A toggle clamp grips the roof flange of a car body between a soft pad and a fixed anvil beside the clamp. The pad has to sit beside the clamp's arm, nearer the shaft than the arm's end. This part carries it there.
- Datum: the middle of the arm's end face, 50 mm wide and 20 mm thick, 70 mm from the shaft. It has two M6 threads, 14 mm to either side.
- The arm's outer side is 25 mm from the middle all the way back.
- The pad is 24 mm wide and 38 mm long, with its packing on a plane 10 mm from the arm's mid-plane. Its middle is 40 mm to the side and 40 mm back from the end face. It is held by two M4 screws, 20 mm apart along the arm.
- Load: 25 N·m at the shaft, so up to 830 N on the pad.
- Indoor use. Four a year.

The pad lies back along the arm, so the finger is a hook: a bar across the arm's end and a leg that returns beside it. All of it lies in one plane, which lets me laser-cut it from 20 mm S235 and then drill and tap it.

The leg begins 28 mm from the middle, 3 mm clear of the arm. It is 32 mm wide and ends 62 mm back, so the whole pad is backed. At its root 830 N × 40 mm = 33 N·m gives 16 MPa.

The bar is only 12 mm high over the M6 screws, which keeps them short. There the load twists it most, with about 56 MPa of shear. From 22 mm outward it rises to 30 mm, to stiffen the corner where the load turns; starting there leaves 3 mm beside the screw's head. The pad's two M4 threads go right through.

The model, in OpenSCAD:

```openscad
// Roof finger. Its origin is the middle of the arm's end face, moved 10 mm on to the pad's plane; X points to the pad's side, Y away from the shaft and Z away from the pad.

$fn = 96;

CLEAR = 6.6; // M6
ARM_SCREWS = [-14, 14];
FINGER = 20;
BELT_TOE = [40, -40];
ROOF_FINGER = [[-25, 0], [28, 0], [28, -62], [60, -62], [60, 4], [46, 30], [22, 30], [22, 12], [-25, 12]];
CONTACT_SCREWS = [[0, -10], [0, 10]];
eps = 0.01;

// A closed outline; its inner and outer corners are rounded.
module outline(points, radius) {
    offset(r = radius)
        offset(r = -2 * radius)
            offset(delta = radius)
                polygon(points);
}

module plate(points, thickness, radius) {
    linear_extrude(thickness)
        outline(points, radius);
}

module through(diameter, thickness, points) {
    for (p = points)
        translate([p[0], p[1], -eps])
            cylinder(d = diameter, h = thickness + 2 * eps);
}

difference() {
    plate(ROOF_FINGER, FINGER, 2);

    translate(BELT_TOE)
        through(4, FINGER, CONTACT_SCREWS);

    for (x = ARM_SCREWS)
        translate([x, -eps, FINGER / 2])
            rotate([-90, 0, 0])
                cylinder(d = CLEAR, h = 12 + 2 * eps);
}
```
